This is the front half of a toy robot's right arm; 200,000 a year. Datum: the shoulder's axis, x outward, y up, z forward from the seam.

- Shoulder: a 3 mm steel pin; the fixed dome ahead starts at z = 2.6, radius 10.6.
- Lever in the seam: 1.25 thick, eye 11.2 outside and 8.7 bore, its 7 mm wide arm pointing inward, 9.5° below level. It drives this half through a 7 x 1 O-ring in the eye, and from this position lifts the arm by up to 28.4° and lowers it by up to 11.6°. A twisted arm must slip at least 35° each way.
- Body wall: a safe end stop, its inner face 1.7 outboard, from 10.8 below the axis.
- Rear half: a 2.5 mm screw hole at (28.6, -18), a 2.15 mm socket at (16.6, -4.6).
- Hand: wrist 8 wide and 11 deep at (33.8, -35.9), turned 30°, with a 9.7 mm flange 2.4 to 3.9 up the wrist. A 3 mm lamp sits in the wrist; its rim, 3.8 across, reaches 4.9 up, and its two 0.8 mm wires run on up the forearm along the seam.

The hand may be pulled with 90 N.

The half arm is a hollow ABS moulding with 1.3 mm walls, open at the seam so that it leaves the mould in one direction.

At the shoulder it ends in a disc 2.4 mm thick and 20.8 across, 0.2 mm clear of the dome, with a 3.15 mm bore for the pin. A pocket 1.4 mm deep takes the lever. The hub left standing in it is 7.1 mm across. Between it and the 8.7 mm eye the 1 mm cord has 0.8 mm, and that squeeze of 0.2 mm drives the arm and lets it slip. The pocket fans out 42° to each side of the lever.

A nose on the disc reaches 14.4 mm from the axis and meets the body's wall just past the working lift.

A 2 mm peg locates the rear half, and a 4.4 mm boss takes the screw. The wrist's notch is 8.5 mm wide, narrower than the hand's flange, which is trapped inside. A rib 0.2 mm behind the flange stops the hand from being pushed in.

The part in CadQuery (millimetres):

```python
"""Right arm front. Drawn with x outward and mirrored at the end: in the result, outward is -x."""

import math
import cadquery as cq

LIMB_WALL = 1.3
DRAFT = 1.0
PIN_DRAFT = 0.6
ROUNDING = [(0, 0), (0.03, 0.66), (0.28, 0.99), (1, 1)]  # how a cover rounds over: shares of the way to its crest, and of its depth
SECTIONS = 16  # steps from a cover's rim to its crest
PLAY = 0.15  # between mouldings that fit each other
LEAD = 0.3
PILOT_D, PILOT_L = 1.8, 6.6
BOSS_D = 4.4
LINE_W, LINE_DEPTH = 0.6, 0.35  # engraved panel lines
SHOULDER_X = 35.5
SHOULDER_UP = 111.5
SHOULDER_R = 10.6
SHOULDER_DISC = 2.4
SHOULDER_PIN_D = 3
UPPER_ARM = [(12.2, 6.8, 1.5), (11, -4, 10.5), (6.2, -11.6, 1.2), (8.6, -16.2, 8), (15.2, -23.6, 2), (26, -10.4, 2), (20, -0.4, 20)]
UPPER_ARM_CREST, UPPER_ARM_DEEP = [(14, 1, 1), (12.6, -5.2, 11), (8.6, -11.7, 1), (10.8, -15.2, 6), (15.2, -20, 1.5), (22, -10.8, 1.5), (17.4, -3, 15)], 8.6
UPPER_ARM_PANEL = [(13.6, -6, 1.5), (10.2, -11.8, 1.5), (15.2, -18.4, 1.5), (20.6, -11, 1.5), (16.4, -3.6, 1.5)]
FOREARM = [(29.6, -7, 2.5), (15.6, -24.6, 2), (19.6, -32.8, 10), (28.6, -38.8, 2), (39.8, -32.4, 2.5), (37.6, -21, 25), (32.6, -9.6, 2.5)]
FOREARM_CREST, FOREARM_DEEP = [(28.4, -12.6, 1), (18.8, -24.8, 1.5), (22, -31, 8), (28.6, -35.6, 1.5), (35.4, -31.4, 1.5), (33.6, -22, 20), (30.8, -14, 1)], 10
FOREARM_PANEL = [(27.6, -17.4, 1.5), (21.6, -25, 1.5), (28.4, -33.4, 1.5), (33.2, -30.4, 1.5)]
FOREARM_LINES = [[(23, -38.4), (26.8, -36.2)], [(14.6, -30), (19, -27.4)]]  # the steps on its inner side
ELBOW, ELBOW_DEEP = [(12.8, -18.3, 1.5), (20.9, -27.7, 1.5), (30, -16.5, 1.5), (21.4, -7.5, 1.5)], 7
ARM_SCREW, ARM_PEG = (28.6, -18), (16.6, -4.6)
SLIP_HUB_D = 7.1
SLIP_SWING = 42
LEVER_T, LEVER_HALF, LEVER_EYE_D = 1.25, 3.5, 11.2
ARM_STOP = (14.4, 3.4, 238)
WRIST, WRIST_TURN, WRIST_W, HAND_DEEP = (33.8, -35.9), 30, 8, 5.5
WRIST_FLANGE = (2.4, 3.9)
CAM_UP = 82
TRACK_R, STEP_LIFT, STROKE, STEP_ANGLE, STEPS, RAMP_ANGLE = 10, 3.5, 11, 64, 2, 78
ARM_PEG_X = 22
ARM_PEG_OVER = 9


def polar(radius, angle, at=(0, 0)):
    return (at[0] + radius * math.cos(math.radians(angle)), at[1] + radius * math.sin(math.radians(angle)))


def track(angle):
    """Radius of the track in the body's cam, at so many degrees. It sets the height of the peg that moves the lever, and so the lever's angle."""
    angle %= 360
    if angle < STEPS * STEP_ANGLE:
        return TRACK_R + STEP_LIFT * math.sin(math.pi * angle / STEP_ANGLE) ** 2
    ramp = min(angle - STEPS * STEP_ANGLE, 360 - angle, RAMP_ANGLE)
    return TRACK_R + STROKE * math.sin(math.pi / 2 * ramp / RAMP_ANGLE) ** 2


YOKE_UP = CAM_UP + track(180)
ARM_LEVER = (ARM_PEG_X - SHOULDER_X, YOKE_UP + ARM_PEG_OVER - SHOULDER_UP)
ARM_LEVER_WAY = math.degrees(math.atan2(ARM_LEVER[1], ARM_LEVER[0]))
LEVER_ROOM = LEVER_T + PLAY


def lean(height, draft=DRAFT):
    return abs(height) * math.tan(math.radians(draft))


def rect(x0, x1, y0, y1, r=0):
    x0, x1 = sorted((x0, x1))
    return [(x0, y0, r), (x1, y0, r), (x1, y1, r), (x0, y1, r)]


def turned(corners, angle, at=(0, 0)):
    return [(*polar(math.hypot(x, y), math.degrees(math.atan2(y, x)) + angle, at), r) for x, y, r in corners]


def bends(corners, inset, z):
    """For each corner of an outline that is moved inward by inset: where its rounding starts, its point, where it ends, and its angle."""
    spots = [cq.Vector(x, y, z) for x, y, _ in corners]
    ways = [(b - a).normalized() for a, b in zip(spots, spots[1:] + spots[:1])]
    spots = [p + cq.Vector(-a.y - b.y, a.x + b.x, 0) * (inset / (1 + a.dot(b))) for p, a, b in zip(spots, ways[-1:] + ways, ways)]
    found = []
    for k, (p, a, b, (_, _, r)) in enumerate(zip(spots, ways[-1:] + ways, ways, corners)):
        angle = math.atan2(a.cross(b).z, a.dot(b))
        room = 0.48 * min((p - spots[k - 1]).Length, (p - spots[(k + 1) % len(spots)]).Length)
        run = min(max(r - math.copysign(1, angle) * inset, 0.3) * math.tan(abs(angle) / 2), room) if r else 0
        found.append((p - a * run, p, p + b * run, abs(angle) if r else 0))
    return found


def outline(corners, inset=0.0, z=0.0):
    """The closed wire through the corners, moved inward by inset."""
    found, edges = bends(corners, inset, z), []
    for (start, point, end, angle), after in zip(found, found[1:] + found[:1]):
        if angle:
            edges.append(cq.Edge.makeTangentArc(start, point - start, end))
        edges.append(cq.Edge.makeLine(end, after[0]))
    return cq.Wire.assembleEdges(edges)


def pad(corners, root, tip, inset=0.0, draft=DRAFT):
    """A prism that has the outline at root and narrows toward tip."""
    return cq.Solid.makeLoft([outline(corners, inset, root), outline(corners, inset + lean(tip - root, draft), tip)], True)


def rib(corners, root, tip, inset=0.0, draft=PIN_DRAFT):
    """A prism that has the outline at tip and thickens toward root."""
    return pad(corners, root, tip, inset - lean(tip - root, draft), draft)


def pin(at, d, root, tip, draft=PIN_DRAFT):
    """A boss, peg or core pin, d across at its tip."""
    start, way = cq.Vector(at[0], at[1], root), cq.Vector(0, 0, math.copysign(1, tip - root))
    if not draft:
        return cq.Solid.makeCylinder(d / 2, abs(tip - root), start, way)
    return cq.Solid.makeCone(d / 2 + lean(tip - root, draft), d / 2, abs(tip - root), start, way)


def bore(at, d, z0, z1):
    return pin(at, d, z0, z1, 0)


def strip(path, width):
    """The outline of a band along a path."""
    spots = [cq.Vector(x, y, 0) for x, y in path]
    ways = [(b - a).normalized() for a, b in zip(spots, spots[1:])]
    out = [cq.Vector(a.y + b.y, -a.x - b.x, 0) * (width / 2 / (1 + a.dot(b))) for a, b in zip(ways[:1] + ways, ways + ways[-1:])]
    return [(v.x, v.y, 0) for v in [p + o for p, o in zip(spots, out)] + [p - o for p, o in zip(spots, out)][::-1]]


def lathed(profile, at=(0, 0)):
    """A solid of revolution about z through the points (radius, z)."""
    return cq.Workplane("XZ").polyline(profile).close().revolve(360, (0, 0, 0), (0, 1, 0)).translate((at[0], at[1], 0)).val()


def peg(at, d, root, tip, draft=0):
    """A pin with a lead-in at its tip."""
    back = tip - math.copysign(LEAD, tip - root)
    return lathed([(0, root), (d / 2 + lean(tip - root, draft), root), (d / 2, back), (d / 2 - LEAD, tip), (0, tip)], at)


def socket(at, d, mouth, end, lead=LEAD, draft=0):
    """A bore with a lead-in at its mouth, d across at its end."""
    r = d / 2 + lean(end - mouth, draft)
    return lathed([(0, mouth), (r + lead, mouth), (r, mouth + math.copysign(lead, end - mouth)), (d / 2, end), (0, end)], at)


def between(points, t):
    """The point at share t of a cubic Bezier curve."""
    shares = [(1 - t) ** 3, 3 * t * (1 - t) ** 2, 3 * t**2 * (1 - t), t**3]
    return sum((p * share for p, share in zip(points, shares)), cq.Vector(0, 0, 0))


def pillow(rim, crest, deep, wall=0.0):
    """A half body that rounds over smoothly from its rim to a flat crest; with wall, the room inside it."""
    blend = lambda f: [tuple(a + (b - a) * f for a, b in zip(p, q)) for p, q in zip(rim, crest)]
    nets = [bends(blend(f), wall + lean(h * deep), h * deep - wall) for f, h in ROUNDING]
    sections = []
    for i in range(SECTIONS + 1):
        corners = []
        for k in range(len(rim)):
            start, point, end = [between([net[k][j] for net in nets], i / SECTIONS) for j in range(3)]
            weight = math.cos(nets[0][k][3] / 2)
            pull = 4 * weight / (3 * (1 + weight))
            corners.append([start, start + (point - start) * pull, end + (point - end) * pull, end])
        edges = []
        for corner, after in zip(corners, corners[1:] + corners[:1]):
            edges += [cq.Edge.makeBezier(corner), cq.Edge.makeLine(corner[-1], after[0])]
        sections.append(cq.Wire.assembleEdges(edges))
    return cq.Solid.makeLoft(sections)


def front_of(z=0.0):
    """All that lies beyond a parting plane."""
    return cq.Solid.makeBox(600, 600, 100, cq.Vector(-300, -300, z))


def pilot(at, mouth, way=1, length=PILOT_L):
    """The hole for a tapping screw, PILOT_D across at its mouth."""
    return pin(at, PILOT_D - 2 * lean(length, PIN_DRAFT), mouth - 0.1 * way, mouth + length * way)


def arm_form(wall=0.0):
    elbow = pad(ELBOW, -wall, ELBOW_DEEP - wall, wall)
    return pillow(UPPER_ARM, UPPER_ARM_CREST, UPPER_ARM_DEEP, wall).fuse(elbow).fuse(pillow(FOREARM, FOREARM_CREST, FOREARM_DEEP, wall))


def at_wrist(corners):
    return turned(corners, WRIST_TURN, WRIST)


def arm_openings():
    """The notch for the wrist and its lamp, and the lever's pocket."""
    wrist = pad(at_wrist(rect(-WRIST_W / 2 - PLAY - 0.1, WRIST_W / 2 + PLAY + 0.1, -2, WRIST_FLANGE[1])), -1, HAND_DEEP + 0.1, draft=PIN_DRAFT)
    half = LEVER_HALF + PLAY
    flanks = [turned([(0, s * half, 0), (22, s * half, 0)][::-s], ARM_LEVER_WAY + s * SLIP_SWING) for s in (-1, 1)]
    pocket = pad([*flanks[0], *flanks[1]], -1, LEVER_ROOM, draft=0).fuse(bore((0, 0), LEVER_EYE_D + 2 * PLAY, -1, LEVER_ROOM))
    return [wrist, pocket.cut(peg((0, 0), SLIP_HUB_D, LEVER_ROOM, 0))]


def arm_half():
    stop = rib(at_wrist(rect(-10, 10, WRIST_FLANGE[1] + 0.2, WRIST_FLANGE[1] + 1.1)), FOREARM_DEEP, 2.3)  # behind the wrist's flange
    reach, wide, way = ARM_STOP
    arm = cq.Workplane(obj=arm_form())

    uncut = arm_form(LINE_DEPTH)
    for path in FOREARM_LINES:
        arm = arm.cut(pad(strip(path, LINE_W), -1, 12, draft=0).cut(uncut))

    arm = (
        arm.union(pad(UPPER_ARM_PANEL, UPPER_ARM_DEEP - 0.3, UPPER_ARM_DEEP + 0.4, draft=30))
        .union(pad(FOREARM_PANEL, FOREARM_DEEP - 0.3, FOREARM_DEEP + 0.4, draft=30))
        .union(pin((0, 0), 2 * SHOULDER_R - 0.4, 0, SHOULDER_DISC))
        .union(pad([(3, -5, 0), (8.4, -11.6, 0), (14, -7, 0), (13.4, 2.4, 0), (8, 3, 0)], 0, SHOULDER_DISC))
        .union(pad(turned(rect(6, reach, -wide / 2, wide / 2, 0.8), way), 0, SHOULDER_DISC))
        .cut(arm_form(LIMB_WALL))
    )

    # Bosses and ribs, trimmed to a shell
    room = arm_form(LIMB_WALL / 2).intersect(front_of())
    for feature in (pin(ARM_SCREW, BOSS_D, FOREARM_DEEP, 0), pin(ARM_PEG, 4, FOREARM_DEEP, 0), stop):
        arm = arm.union(feature.intersect(room))

    for opening in (*arm_openings(), socket((0, 0), SHOULDER_PIN_D + PLAY, SHOULDER_DISC, -1)):
        arm = arm.cut(opening)
    return arm.union(peg(ARM_PEG, 2, 1, -2.5)).cut(pilot(ARM_SCREW, 0))


part = arm_half()

result = part.mirror("YZ")
```
